Inside the dry hull of an underwater vehicle hangs a small motor whose outer bell spins at 3,600 rpm. Wires and a ribbon cable are folded close to it. Design the guard that keeps them off.

Datum: the motor's mounting face, with the shaft pointing up. The motor is 35 mm in diameter and reaches 30 mm below the datum. Above the datum is an adapter disc, 38.08 mm across and 3 mm thick, with a 0.4 mm chamfer round its lower edge, which can carry the guard. Three motor leads come out sideways 4 mm below the datum and can't be unplugged from the motor. They are AWG22 with PTFE insulation, about 1.3 mm thick each, and lie side by side. They need a nylon bush for a 7 mm hole, slipped over them beforehand.

Stay inside 45 mm diameter and 36 mm below the datum. The guard goes on from below, after the motor is screwed to the disc. 400 a year.

A closed cup is the surest guard, since a cable can come from the side or from below. At 400 a year I turn it from 6061 bar and need no press tool.

The inside is 37.2 mm, which leaves 1.1 mm round the bell, and the floor lies 0.6 mm below it. The wall is 1.9 mm and the floor 0.8 mm. The top 3 mm are opened to 38 mm, so the cup presses onto the disc with 0.08 mm of interference and needs no screws. The small step below also sets its height. Only 0.04 mm of it bears on the disc's flat face, inside the chamfer. With bore and chamfer each 0.1 mm too large, the cup would ride 0.11 mm up the chamfer, which still leaves 0.49 mm under the bell.

The leads are fixed to the motor, so a plain hole would mean threading them through while the cup goes on. Instead a 4.6 mm slot runs from the 7 mm hole up to the rim. The cup slides past the leads, and the bush then snaps into the round part, which is wider than the slot and so keeps it.

CAD program (CadQuery, mm):

```python
"""Motor shield. z points up from the motor's lower end, so the mounting face is at z = 30; the leads come out toward -x."""

import cadquery as cq

LIFT_MOTOR_L = 30
ADAPTER_D = 38
ADAPTER_T = 3
SHIELD_D, SHIELD_L, SHIELD_FLOOR, SHIELD_WAY, LIFT_LEAD_DROP = 41, LIFT_MOTOR_L + ADAPTER_T, -0.6, 7, 4
SHIELD_SLOT = 4.6  # open to the rim, so that the cup passes the leads unbent; the bush then snaps into the round way

SHIELD_BOTTOM = -1.4
BASE_BEVEL, RIM_BEVEL = 0.5, 0.3
OUTER_R = SHIELD_D / 2
SEAT_R = ADAPTER_D / 2
BORE_R = (ADAPTER_D - 0.8) / 2
LEAD_Z = LIFT_MOTOR_L - LIFT_LEAD_DROP

# half section of the cup, as (radius, z)
shield = (
    cq.Workplane("XZ")
    .polyline([
        (0, SHIELD_BOTTOM),
        (OUTER_R - BASE_BEVEL, SHIELD_BOTTOM),
        (OUTER_R, SHIELD_BOTTOM + BASE_BEVEL),
        (OUTER_R, SHIELD_L - RIM_BEVEL),
        (OUTER_R - RIM_BEVEL, SHIELD_L),
        (SEAT_R + RIM_BEVEL, SHIELD_L),
        (SEAT_R, SHIELD_L - RIM_BEVEL),
        (SEAT_R, LIFT_MOTOR_L),
        (BORE_R, LIFT_MOTOR_L),
        (BORE_R, SHIELD_FLOOR),
        (0, SHIELD_FLOOR),
    ])
    .close()
    .revolve(360, (0, 0, 0), (0, 1, 0))
)

# round way for the leads
lead_way = (
    cq.Workplane(cq.Plane(origin=(0, 0, LEAD_Z), xDir=(0, 0, -1), normal=(-1, 0, 0)))
    .circle(SHIELD_WAY / 2)
    .extrude(ADAPTER_D)
)

# slot from the way up to the rim
lead_slot = (
    cq.Workplane("XY")
    .box(SHIELD_D, SHIELD_SLOT, SHIELD_L - LEAD_Z, centered=(False, True, False))
    .translate((-SHIELD_D, 0, LEAD_Z))
)

result = shield.cut(lead_way).cut(lead_slot)
```
